We need a partition inside a drone's box, between the battery and the circuit boards. It also holds the cover down. Heights are from the door's inner face, positions from the middle.

- The box is 69.8 mm square inside; the cover's underside is at height 30.5.
- Battery: 60 x 60 x 15.5 mm, 98 g, with soft pads; keep 18 mm of height for it. When the drone lands on its cover, it pushes up with 480 N.
- Rivets, 3 mm: left and right walls, ±4.5 from their middle, height 14.
- Door lugs below those rivets reach height 9. Screw heads, 5.7 mm across, sit on the same walls at ±20, height 14.5.
- Cover screws: M3 at ±19, ±19, into bought standoffs 12 mm long with a 4.2 mm shank.
- Two 3.5 mm battery leads come down at ±17.5, 30.5 mm towards the front.

Yearly quantity 2,000.

One bent sheet does it: 1.5 mm aluminium 5052-H32, which takes a 1.5 mm inside bend. The sheet lies at height 18.3 and measures 62 mm across and 56 mm front to back, so the battery leads pass its front edge.

Two tabs, 18 mm wide, bend down against the left and right walls. They clear the screw heads and end at height 9.5, just above the door lugs. Four rivets carry 480 N / 28 mm² = 17 MPa. The sheet works harder: held only by its tabs, 68 mm apart, it would see 480 x (2 x 68 - 60) / 8 = 4,560 N mm over 21 mm³, or 217 MPa, above its 193 MPa yield. So the posts, which then stand on the cover, must share the load.

The standoffs are clinched into four 4.2 mm holes. They end 0.2 mm below the cover, so the sheet springs up as the screws tighten and pulls the cover down.

It is laser cut, then bent to suit each lot of tube; the rivet holes are drilled in a jig.

The model, in OpenSCAD:

```openscad
// Bulkhead, with z = 0 at the underside of its sheet.
//
// TAB_END, RIVET_Z, DECK and BULKHEAD_Z are heights from the door's outer face, 2 mm below its inner face.

$fn = 96;

BOX = 76.2;
TUBE_H = 30.5;
TUBE_WALL = 3.2; // stock 3 x 1/8 inch square tube, its wall
BOTTOM_T = 2;
POST_PITCH = 38;
INSIDE = BOX / 2 - TUBE_WALL;
DECK = BOTTOM_T + TUBE_H;
BULKHEAD = [62, 56, 1.5];
BULKHEAD_R = 3;
BEND_R = 1.5;
TAB_W = 18;
TAB_END = 11.5;
TAB_R = 1;
RIVET_HOLE = 3.1;
RIVET_PITCH = 9;
RIVET_Z = 16;
POST_D = 4.2; // M3 self-clinching standoffs
POST_H = 12;
NIP = 0.2; // the posts end under the rim, so the bulkhead springs and pulls the cover onto the tube
BULKHEAD_Z = DECK - NIP - POST_H;

RIVETS = [-RIVET_PITCH / 2, RIVET_PITCH / 2];

thickness = BULKHEAD[2];
end = TAB_END - BULKHEAD_Z;
root = INSIDE - thickness - BEND_R;
eps = 0.01;

module rounded_rect(size, r) {
    offset(r = r) offset(delta = -r) square(size, center = true);
}

module plate() {
    linear_extrude(thickness) rounded_rect([BULKHEAD[0], BULKHEAD[1]], BULKHEAD_R);
}

function bend(r, from, to) = [
    for (i = [0 : $fn / 4])
        let (a = from + (to - from) * i / ($fn / 4))
        [root + r * cos(a), -BEND_R + r * sin(a)]
];

module tab_profile() {
    polygon(concat(
        [[0, 0], [0, thickness]],
        bend(BEND_R + thickness, 90, 0),
        [[INSIDE, end - eps], [INSIDE - thickness, end - eps]],
        bend(BEND_R, 0, 90)
    ));
}

module tab() {
    intersection() {
        rotate([90, 0, 0])
            linear_extrude(TAB_W + 2 * eps, center = true) tab_profile();
        // rounds the free corners; its upper corners lie clear above the sheet
        height = thickness - end + 2 * TAB_R;
        translate([-eps, 0, end + height / 2])
            rotate([90, 0, 90])
                linear_extrude(INSIDE + 2 * eps) rounded_rect([TAB_W, height], TAB_R);
    }
}

module posts() {
    for (x = [-POST_PITCH / 2, POST_PITCH / 2], y = [-POST_PITCH / 2, POST_PITCH / 2])
        translate([x, y, -eps])
            cylinder(d = POST_D, h = thickness + 2 * eps);
}

module rivets() {
    for (y = RIVETS)
        translate([0, y, RIVET_Z - BULKHEAD_Z])
            rotate([0, 90, 0])
                cylinder(d = RIVET_HOLE, h = 2 * (INSIDE + eps), center = true);
}

module bulkhead() {
    difference() {
        union() {
            plate();
            tab();
            mirror([1, 0, 0]) tab();
        }
        posts();
        rivets();
    }
}

bulkhead();
```
